Two taper roller bearings carry a robot's elbow in a cast fork, and their preload of 10 kN depends on how far each bearing cap enters. This part sets that distance, between the fork's boss (196 mm across) and the cap's flange (184 mm), round the cap's 139.8 mm collar and ten M8 screws on a 164 mm circle. The gap is measured on each robot and comes to about 2 mm a side. Under preload, fork and bearings give by 0.55 mm in all. 120 a year.

Cast forks differ, so no fixed thickness will do. The ring is laser cut from brass sheet thicker than it needs to be, then faced to suit the gap measured on its own pivot. It is drawn as thick as the nominal gap, 2 mm; less its half of the 0.55 mm, it finishes at about 1.7 mm. One solid ring replaces a stack of foils that could be miscounted. Brass faces cleanly and does not rust in a joint that sees coolant.

The two shims of a pivot are made thinner than the measured gaps by 0.55 mm together. Tightening the caps then takes up that much in fork and bearings together and leaves 10 kN on the bearings.

The bore is 141 mm, clear of the collar, and ten 9 mm holes pass the screws. The rim, 194 mm across, stands out 5 mm past the cap and stays within the boss.

CAD program (CadQuery, mm):

```python
"""Elbow shim."""

"""A flat ring with plain edges, extruded along z to the nominal gap; the real one is faced thinner to suit its pivot."""

import cadquery as cq

outside, cap, screws, screw_r = 140, 184, 10, 82
SHIM_T, SHIM_RIM = 2, 5
CLEAR = {3: 3.4, 4: 4.5, 5: 5.5, 6: 6.6, 8: 9, 10: 11, 12: 13.5, 16: 17.5, 20: 22}

result = (
    cq.Workplane("XY")
    .circle(cap / 2 + SHIM_RIM)
    .circle(outside / 2 + 0.5)
    .polarArray(screw_r, 0, 360, screws)
    .circle(CLEAR[8] / 2)
    .extrude(SHIM_T)
)
```
